The lid of a robot vacuum's dust bin must not leak at 2,800 Pa of suction, and this seal closes the joint. Centred on the bin's rim, which measures 185 by 75.8 mm with 5 mm corners and is 2 mm wide, the latched lid leaves a gap of 0.95 mm, and a collar on the lid begins 2.2 mm in from the rim's outer edge; two snap latches hold it shut and should not carry more than about 15 N together. The seal stays on the lid when a hand opens it, meets dust and now and then water, and is needed 300,000 times a year.

Two small latches call for a soft seal, so this is a flat frame of closed-cell foam with adhesive on one side; open cells would let air through and soak up water. It is 1.4 mm thick and is squeezed to 0.95 mm, by about a third. That takes up small errors in rim and lid. At roughly 10 kPa for the softest closed-cell grades, 1,010 mm² of rim needs about 10 N, shared by the latches. Many grades are stiffer; one that needs more than about 15 kPa at this squeeze would overload them.

The frame follows the rim's outer edge and is 2.2 mm wide. It covers the 2 mm rim fully and ends at the lid's collar, which guides it as it is stuck on. Die cutting from sheet needs only a cheap tool. A frame this narrow is limp, so it should stay on its backing paper until it is placed.

The model, in CadQuery:

```python
"""Bin gasket, not yet squeezed. The middle of the bin's rim lies at x = 0, y = 15.1."""

import cadquery as cq

WALL = 2.2
BIN = (92.5, -22.8, 53)
JOINT_FOAM = 1.4


def bin_rim(inset, height):
    return (
        cq.Workplane("XY", origin=(0, (BIN[1] + BIN[2]) / 2, 0))
        .rect(2 * (BIN[0] - inset), BIN[2] - BIN[1] - 2 * inset)
        .extrude(height)
        .edges("|Z")
        .fillet(5 - inset)
    )


result = bin_rim(0, JOINT_FOAM).cut(bin_rim(WALL, JOINT_FOAM))
```
